Hold the outer ring of a motor's rear bearing in its seat, against 400 N along the shaft toward the front. The datum is the face of the rear shield in which the bearing sits.

- Bearing: 62 mm outside; its outer ring is solid from 52.4 mm outward and stands 0.2 mm proud of the face.
- Screws: four M4, on an 86 mm circle at 45°, come through the shield from behind.
- In front, the brake's body covers everything. Its back has a recess 98.4 mm across and 5.5 mm deep, with a notch 8.4 mm wide at 20° that reaches out to radius 53.2.
- A hub 50 mm across turns in the middle.

The part lies loose in the brake when the shield slides on, and nobody can see it or reach it while the screws go in. It works dry inside the motor at about 115 °C. Yearly need: 20,000.

The screws come from behind and the front is shut, so the ring itself must carry the threads. I stamp it from 4 mm mild steel, which gives each M4 thread one diameter of length for about 100 N. The holes are drilled and tapped in a jig, and the ring is zinc plated.

The 56 mm hole clears the turning hub by 3 mm a side and still covers 3 mm of the bearing's ring. The outside is 98 mm, with 0.2 mm of play in the brake's recess.

A loose round ring could turn, and the screws would miss their threads. A tab 8 mm wide and 4 mm long, at 20°, lies in the brake's notch and keeps the holes in line. But the tab also enters the notch with the ring upside down, and four holes alone would then each lie 40° off the nearest screw. So the ring has eight tapped holes: four at 45° for the screws, and four mirrored about the tab, at -5°, 85°, 175° and 265°. It fits either way up, and four threads stay empty. With tab and notch at 45° four holes would do, but the brake has its notch at 20°. Since the bearing stands 0.2 mm proud, the tightened ring presses on it before it can touch the shield.

The part in CadQuery (millimetres):

```python
"""Bearing retainer. z = 0 is its back, 0.2 mm in front of the shield's face when fitted; z points to the motor's front."""

import math

import cadquery as cq

RETAINER_OD, RETAINER_ID, RETAINER_T, RETAINER_CIRCLE = 98, 56, 4, 86
RETAINER_TAP = 4
RETAINER_TAB_W = 8
RETAINER_TAB_L = 4
RETAINER_TAB_ANGLE = 20
# Four holes for the screws, and four mirrored about the tab, which meet the screws when the ring lies upside down
RETAINER_PLACES = [
    (RETAINER_CIRCLE / 2 * math.cos(math.radians(start + turn)), RETAINER_CIRCLE / 2 * math.sin(math.radians(start + turn)))
    for start in (45, 2 * RETAINER_TAB_ANGLE - 45)
    for turn in (0, 90, 180, 270)
]

tab = (
    cq.Workplane("XY")
    .box(2 * RETAINER_TAB_L, RETAINER_TAB_W, RETAINER_T, centered=(True, True, False))
    .edges("|Z")
    .fillet(2)
    .translate((RETAINER_OD / 2, 0, 0))
    .rotate((0, 0, 0), (0, 0, 1), RETAINER_TAB_ANGLE)
)

retainer = (
    cq.Workplane("XY")
    .circle(RETAINER_OD / 2)
    .circle(RETAINER_ID / 2)
    .extrude(RETAINER_T)
    .union(tab)
    .faces(">Z")
    .workplane(origin=(0, 0, 0))
    .pushPoints(RETAINER_PLACES)
    .hole(RETAINER_TAP)
)

result = retainer
```
